This upright carries the right end of a dispensing robot's beam, and may sway no more than 0.02 mm along the beam when the head's acceleration pushes it with 51 N. From its inner face, its foot's lower edge and its middle fore and aft (y backward, z up), the base offers a ledge 3 mm wide at z 0 to stand on, M8 threads at y ±42, z 15 and 105, a 6 mm pin at y 42, z 60, relieved up and down so that it holds only fore and aft, and a cable way of 62 × 50 mm at y 0, z 52; the beam's end has M8 threads at y 42, z 326, 350, 380 and 427, and 6 mm pins at y 55, z 326 and 427, the upper one relieved up and down. A bracket on the inner face takes M4 at y −51, z 337 and 393, while a sheet cover, 125 mm deep inside, 31.5 mm from the inner face and closed at z 436.5, is screwed on front and rear at z 138 and 287 and must leave 7 mm for cables; four M4 × 8 screws of the air box come through the cover's side at y −42 and 22, z 148 and 276, and end 26.5 mm from the inner face; 300 a year.

Sway decides the thickness, and the cover decides the rest. The plate is milled from aluminium 6061-T6 and powder coated, with the pin holes, threads, bolt seats and the places where base and beam bear masked.

- **Thickness:** 20 mm. Between the bolt groups (221 mm) a plate 124.4 mm deep, held at both ends, gives 12 × 69,000 × 82,900 / 221³ = 6,400 N/mm, so 51 N moves it 0.008 mm. At 12 mm it would be 0.037 mm.
- **Depth and height:** 124.4 × 436.2 mm, which fills the cover but for 0.3 mm at each edge and at the top. A plate 125 mm deep would have no play fore and aft, and the coats on plate and cover (about 0.07 mm on each of four faces) would make it 0.3 mm too tight. At 124.4 mm, 0.3 mm of play stays under the coats.
- **Cable room:** 11.5 mm stays between plate and cover, but M4 × 8 screws in the air box leave only 6.5 mm at their ends, 0.5 mm too little. The air box's designer is asked for four M4 × 6 instead: through 3 mm of sheet and a 2 mm nut they still stand out by 1 mm, and they leave 8.5 mm. The M8 heads are sunk 8.5 mm, so no cable rubs on them.
- **Cable way:** a 62 × 50 mm window with 7 mm corners lets the cables in from the base.
- **Pins:** three through holes of 6.02 mm slip over the pins in base and beam.
- **M4 threads:** two in the inner face and two in each edge, in the middle of the thickness.

The part in CadQuery (millimetres):

```python
"""Right upright, in the robot's coordinates: its inner face is at x 320, its middle at y 288 and its foot's lower edge at z 30."""

import cadquery as cq

UP = (0, 0, 1)
LEFT = (-1, 0, 0)
FRONT = (0, -1, 0)
BACK = (0, 1, 0)


def both(size, middle=0):
    return [middle - size, middle + size]


PITCH = {4: 0.7}
CLEAR = {8: 9}
COUNTERBORE = {8: (14, 8.5)}
DOWEL_FREE = 6.02
SHEET = 1.5
SEAM = 0.3
Y_BRIDGE = 224
Y_REAR = 352
Y_FRAME_END = Y_REAR - SHEET
EDGE_PLAY = 0.3  # between each edge and the cover, before both are coated
INSIDE, Z_BEAM, Z_TOP = 320, 348, 468
UPRIGHT_T, Z_UPRIGHT, UPRIGHT_SCREWS = 20, 30, [168, 317]  # each upright stands on a ledge milled in the base
Y_UPRIGHT = (Y_BRIDGE + Y_REAR) / 2
FOOT_BOLTS = [(y, z) for y in both(42, Y_UPRIGHT) for z in (45, 135)]
FOOT_DOWEL = (Y_UPRIGHT + 42, 90)
LOW_WINDOW = (Y_UPRIGHT, 82), 62, 50  # cable way: middle, width, height
X_COVER_HALF = 47
Z_X_SCREW = Z_BEAM + X_COVER_HALF
BEAM_BOLTS = [(330, z) for z in (356, 380, 410, 457)]
BEAM_DOWELS = [(343, z) for z in (356, 457)]
COVER_BRACKET_SCREWS = [(237, z) for z in both(28)]


def tapped(body, points, out, size, depth):
    """A blind thread, with the tap drill three pitches deeper."""
    core, floor = size - PITCH[size], depth + 3 * PITCH[size]
    tool = (
        cq.Workplane("XZ")
        .polyline([
            (0, 0), (size / 2, 0), (size / 2, -depth),
            (core / 2, -depth), (core / 2, -floor), (0, -floor - 0.3 * core),
        ])
        .close()
        .revolve(360, (0, 0, 0), (0, 1, 0))
        .val()
    )
    for point in points:
        body = body.cut(cq.Workplane(obj=tool.moved(cq.Location(cq.Plane(point, UP, out)))))
    return body


def make_right_upright():
    outer = INSIDE + UPRIGHT_T
    front, back = Y_BRIDGE + SHEET + EDGE_PLAY, Y_FRAME_END - EDGE_PLAY
    height = Z_TOP - SHEET - SEAM - Z_UPRIGHT
    middle_x = INSIDE + UPRIGHT_T / 2

    (window_y, window_z), window_w, window_h = LOW_WINDOW
    window = (
        cq.Workplane("YZ", origin=(INSIDE, window_y, window_z))
        .rect(window_w, window_h)
        .extrude(UPRIGHT_T)
        .edges("|X")
        .fillet(7)
    )

    body = (
        cq.Workplane("XY")
        .box(UPRIGHT_T, back - front, height, centered=False)
        .translate((INSIDE, front, Z_UPRIGHT))
        .cut(window)
        .copyWorkplane(cq.Workplane("YZ", origin=(outer, 0, 0)))
        .pushPoints(FOOT_BOLTS + BEAM_BOLTS)
        .cboreHole(CLEAR[8], *COUNTERBORE[8])
        .pushPoints([FOOT_DOWEL, *BEAM_DOWELS])
        .hole(DOWEL_FREE)
    )

    body = tapped(body, [(middle_x, front, z) for z in UPRIGHT_SCREWS], FRONT, 4, 8)
    body = tapped(body, [(middle_x, back, z) for z in UPRIGHT_SCREWS], BACK, 4, 8)
    body = tapped(body, [(INSIDE, y, Z_X_SCREW + z) for y, z in COVER_BRACKET_SCREWS], LEFT, 4, 8)
    return body


result = make_right_upright()
```
